Six reaction vessels stand on this plate, and what they spill must stay on top of it. Positions are from the machine's axis, x right, y back.
- Vessel stubs on radius 77.5, every 60° from x. Each has a square pilot, 17 across flats, 23 over its rounded corners, 1.8 high, with a nut below. Vessels are tightened by hand with up to 3 N m, which must not turn the stub. They can lift with 35 N.
- M3 flat-head screws into posts at (±50, ±46), and at (0, -109) and (±90, 150.5). Heads under the vessels must be flush.
- A thin steel collar, 76 across, is joined tightly into the centre.
- A soft seal 8 wide lies under the plate, 109 from the axis, round the front and straight back. An earth stud at (-60, -102) must be covered.
- The housing's rear edge, where spills run off, is at y 157.
- DMF and piperidine daily. 25 a year.

The plate is wetted daily and a collar is welded into it, so it is 304 stainless steel. At 2 mm it has room for flush M3 countersinks and the whole height of the 1.8 mm pilots. The countersinks are 6.4 mm across, because the cone of an M3 flat head measures up to 6.3 mm at its top face; at 5.6 mm the heads would stand up to 0.35 mm proud. They are 1.5 mm deep and leave 0.5 mm of plain hole below. Laser cutting makes the outline and the odd-shaped holes in one pass.

The six stub holes repeat the pilots' square with rounded corners, 0.25 mm larger. They centre each stub and hold it when a vessel is tightened, so nobody needs a spanner from below.

The front is a half circle of 124 mm radius. That reaches 11 mm past the seal's outer edge and covers the earth stud, which lies 118 mm out. From there the sides run straight back to y 157, so liquid can run off over the rear edge. The two rear corners are rounded to 2 mm. The centre hole is 76.2 mm, which leaves the collar 0.1 mm all round for a weld.

The part in CadQuery (millimetres):

```python
"""Deck plate."""

import math
import cadquery as cq

CLEAR = {3: 3.4, 4: 4.5, 5: 5.5}
SINK_D = 6.4  # the cone of an M3 flat head measures up to 6.3 at its top face
SHEET = 1.5
REAR_Y = 157
DECK_Z = 120
CEILING_Z = DECK_Z - SHEET
BAR_W = 10
BAR_H = 8
BAR_TOP_X = 90
REAR_BAR = (REAR_Y - SHEET - BAR_W / 2, CEILING_Z - BAR_H / 2)
DECK_PLATE_R, DECK_PLATE_T, DECK_PLATE_HOLE_D = 124, 2, 76.2
DECK_PLATE_SCREWS = [(0, -109), (-BAR_TOP_X, REAR_BAR[0]), (BAR_TOP_X, REAR_BAR[0])]
DECK_POSTS = [(x, y) for x in (-50, 50) for y in (-46, 46)]  # their screws lie under the cups
STATIONS = 6
CUP_CIRCLE_R = 77.5
PILOT_D = 23
PILOT_FLATS = 17
PILOT_PLAY = 0.25


def polar(radius, angle):
    return radius * math.cos(math.radians(angle)), radius * math.sin(math.radians(angle))


def circle_of(radius, count, start=0):
    return [polar(radius, start + 360 * k / count) for k in range(count)]


CUPS = circle_of(CUP_CIRCLE_R, STATIONS)


def countersunk(body, places):
    """Clearance and countersink for an M3 flat head at the given places."""
    top = body.faces(">Z").workplane(origin=(0, 0, 0))
    return top.pushPoints(places).cskHole(CLEAR[3], SINK_D, 90)


def deck_shape(radius, rear_y):
    """Round at the front, and straight from the axis to the rear."""
    return (
        cq.Workplane("XY")
        .moveTo(-radius, 0)
        .threePointArc((0, -radius), (radius, 0))
        .lineTo(radius, rear_y)
        .lineTo(-radius, rear_y)
        .close()
    )


def pilots(height, play=0):
    cups = cq.Workplane("XY").pushPoints(CUPS)
    flats = cups.rect(PILOT_FLATS + play, PILOT_FLATS + play).extrude(height)
    return cups.circle((PILOT_D + play) / 2).extrude(height).intersect(flats)


plate = (
    deck_shape(DECK_PLATE_R, REAR_Y)
    .extrude(DECK_PLATE_T)
    .edges("|Z and >Y")
    .fillet(2)
    .faces(">Z")
    .workplane(origin=(0, 0, 0))
    .hole(DECK_PLATE_HOLE_D)
    .cut(pilots(DECK_PLATE_T, PILOT_PLAY))
)
plate = countersunk(plate, DECK_PLATE_SCREWS + DECK_POSTS)

result = plate
```
